- End piece for a springy support wire that carries two solvent tubes from a pump to a moving head. It gives the wire's far end something to hold, and covers its sharp tip.
- Wire: 1.2 mm spring steel, cut square, entering along the part's axis.
- The wire may be bent to a 125 mm radius right where it enters, which loads the part with about 160 N·mm.
- Users pick it up in gloved fingers; nothing may stand out that snags a glove or a tube.
- The wire is cut to length on site, so the part has to come off and go on again with a hand tool.
- Solvent splashes. 600 a year.

A plain cylinder with a blind hole does the job, and is turned from 6061 bar.

The hole is 1.3 mm wide and 9 mm deep, so it hides the wire's tip and carries the bending over its length. Taking 6 mm between the pressure points, 160 N·mm puts about 27 N on each.

An M3 set screw from the side clamps the wire 4.5 mm in, halfway down the hole, and lets go with a hexagon key. The diameter of 14 mm follows from it: a screw 6 mm long, tight on the wire, ends 0.4 mm below the surface, so nothing snags.

At 17 mm the body is long enough for two fingers. Both end rims are bevelled by 0.6 mm, and black anodising protects it against splashes.

The part in CadQuery (millimetres):

```python
"""Anchor."""

import cadquery as cq

UP = (0, 0, 1)
LEFT = (-1, 0, 0)


class Bore:
    """A drilled hole: depth is that of its full diameter. It may be tapped."""

    def __init__(self, at, along, d, depth, tap=0, tap_depth=0):
        self.at = at
        self.along = along
        self.d = d
        self.depth = depth
        self.tap = tap
        self.tap_depth = tap_depth


WIRE_D = 1.2
ANCHOR_D, ANCHOR_L, ANCHOR_GRIP = 14, 17, 9
ANCHOR_HOLE = Bore((ANCHOR_D / 2, 0, ANCHOR_GRIP / 2), LEFT, 2.5, 8.6, 3, 7.7)


def drill(body, *holes):
    """Cuts holes into the body."""
    for h in holes:
        plane = cq.Plane(origin=h.at, normal=h.along)
        body = body.cut(cq.Workplane(plane).circle(h.d / 2).extrude(h.depth))
        if h.tap:
            body = body.cut(cq.Workplane(plane).circle(h.tap / 2).extrude(h.tap_depth))
        end = cq.Vector(*h.at) + cq.Vector(*h.along) * h.depth
        body = body.cut(cq.Workplane(obj=cq.Solid.makeCone(h.d / 2, 0, 0.3 * h.d, end, cq.Vector(*h.along))))
    return body


ANCHOR_BORE = Bore((0, 0, 0), UP, WIRE_D + 0.1, ANCHOR_GRIP)

anchor = cq.Workplane("XY").circle(ANCHOR_D / 2).extrude(ANCHOR_L).faces("|Z").edges().chamfer(0.6)
anchor = drill(anchor, ANCHOR_BORE, ANCHOR_HOLE)

result = anchor
```
